Seen by the user all the time, this upper half closes an air manifold box on the back of a glove. From the centre of the seam, x forward: the base's rim is 44 mm long and 69 mm wide at the back, 81 in the middle, 66 in front with a 4 mm bow. At y = ±34.5 it has collars of 4.65 mm bore, 1 mm high, over 2.5 mm holes for screws from below, 6.5 mm long, whose heads seat 1.6 mm under the seam. A distributor of 9 x 58 x 8 mm, only 8.9 mm long in its top 1.5 mm, lies centred on the seam and must not move. Soft tubes of 6.5 mm, pushed over its barbs, pass at seam height, in front at y = ±8.5 and ±25, at the back at ±25. A snagged hose pulls with up to 19 N. 20,000 covers a year.

The cover has to clamp six tubes and a distributor, yet show no fastener. It is an ABS moulding, 7.5 mm high with 1.6 mm walls, and the screws come from below.

Two bosses of 4.4 mm drop into the base's collars. Their 1.7 mm pilots are 5.9 mm deep, and the screws bite 6.5 - 1.6 = 4.9 mm. Half holes of 6.1 mm close on the 6.5 mm tubes and grip them lightly: soft silicone squeezed by 0.4 mm presses with about 0.12 MPa on π x 6.1 x 1.6 = 31 mm², so friction holds 4 N at best. The rest of a 19 N pull on the hose goes through its barb to the distributor, and the forks must take it.

Under the roof, two forks at y = ±16.6 touch the distributor's top and reach 1 mm down its sides with 0.175 mm of play. They hold it down and stop it from shifting fore and aft. With the hose at y = 25, the nearer fork's tooth takes up to 19 x (25 + 16.6) / 33.2 = 24 N. Even at the tooth's tip, that bends its root of 1 x 1.875 mm with 24 x 1 x 6 / (1 x 1.875²) = 41 MPa, against a bending strength of some 65 MPa for ABS, so it holds.

The sides lean in 8°, which frees the part from a polished cavity, and the top edge is rounded at 0.8 mm. The top has a field sunk 0.3 mm, which leaves 1.3 mm of roof there, and each end a flat pad that stands out 0.5 mm.

CAD program (CadQuery, mm):

```python
"""Manifold cover."""

import cadquery as cq

TUBE_D = 6.5
BOX_W, BOX_L, BOX_H, BOX_WALL = 81, 44, 15, 1.6
BOX_BACK_W, BOX_FRONT_W, BOX_PAD_L, BOX_BOW = 69, 66, 15, 4
BOX_LEAN, BOX_RIM = 8, 1.6
FRONT_PORTS, BACK_PORTS = {"index": -25, "middle": -8.5, "ring": 8.5, "little": 25}, {"thumb": -25, "hose": 25}
GALLERY = (9, 58, 8, 1.5)  # length, width, height, wall
PORT_D = TUBE_D - 0.4  # the two halves grip each tube
BOX_SCREW_Y = 34.5  # two screws from below
BOX_BOSS = (11, 0.5, 6)  # the flat boss on each end of the cover: length, how far it stands out, height
PLAY = 0.25
SCREW_D = 2.2
PILOT_D = 1.7


def box_outline(less=0):
    back, front = -BOX_L / 2, BOX_L / 2
    side = [(back, BOX_BACK_W / 2), (-BOX_PAD_L / 2, BOX_W / 2), (BOX_PAD_L / 2, BOX_W / 2), (front - BOX_BOW, BOX_FRONT_W / 2)]
    points = [cq.Vector(x, y) for x, y in side[::-1]] + [cq.Vector(x, -y) for x, y in side]
    bow = cq.Edge.makeThreePointArc(points[-1], cq.Vector(front, 0), points[0])
    outline = cq.Wire.assembleEdges([*cq.Wire.makePolygon(points).Edges(), bow])
    outline = outline.fillet2D(5, outline.Vertices())
    return outline.offset2D(-less)[0] if less else outline


def box_shell():
    """Half of the box, open at z = 0, with half of each tube's hole in its rim."""
    shell = (
        cq.Workplane()
        .add(box_outline())
        .toPending()
        .extrude(BOX_H / 2, taper=BOX_LEAN)
        .faces(">Z")
        .edges()
        .fillet(0.8)
    )
    boss = cq.Workplane().rect(BOX_BOSS[0], BOX_W + 2 * BOX_BOSS[1]).extrude(BOX_BOSS[2], taper=BOX_LEAN)
    inside = cq.Workplane().add(box_outline(BOX_WALL)).toPending().extrude(BOX_FLOOR, taper=BOX_LEAN)
    shell = shell.union(boss).cut(inside)
    for sign, ports in ((1, FRONT_PORTS), (-1, BACK_PORTS)):
        holes = (
            cq.Workplane("YZ")
            .pushPoints([(y, 0) for y in ports.values()])
            .circle(PORT_D / 2)
            .extrude(sign * BOX_L)
        )
        shell = shell.cut(holes)
    return shell


BOX_FLOOR = BOX_H / 2 - BOX_WALL


def make_box_cover():
    field = (
        cq.Workplane()
        .add(box_outline(BOX_RIM + 1.6).moved(cq.Location(cq.Vector(0, 0, BOX_H / 2))))
        .toPending()
        .extrude(-0.3)
    )
    screws = cq.Workplane().pushPoints([(0, BOX_SCREW_Y), (0, -BOX_SCREW_Y)])
    posts = screws.circle(SCREW_D).extrude(BOX_FLOOR + 0.1, taper=-1)
    pilots = (
        cq.Workplane()
        .pushPoints([(0, BOX_SCREW_Y), (0, -BOX_SCREW_Y)])
        .circle(PILOT_D / 2)
        .extrude(BOX_FLOOR)
    )
    forks = (  # they hold the distributor down and in its place
        cq.Workplane("XY", origin=(0, 0, BOX_FLOOR + 0.1))
        .pushPoints([(0, -GALLERY[1] / 3.5), (0, GALLERY[1] / 3.5)])
        .rect(GALLERY[0] + 4, 1)
        .extrude(-3)
        .cut(cq.Workplane().box(GALLERY[0] + PLAY, *GALLERY[1:3]))
    )
    return box_shell().cut(field).union(posts).cut(pilots).union(forks)


result = make_box_cover()
```
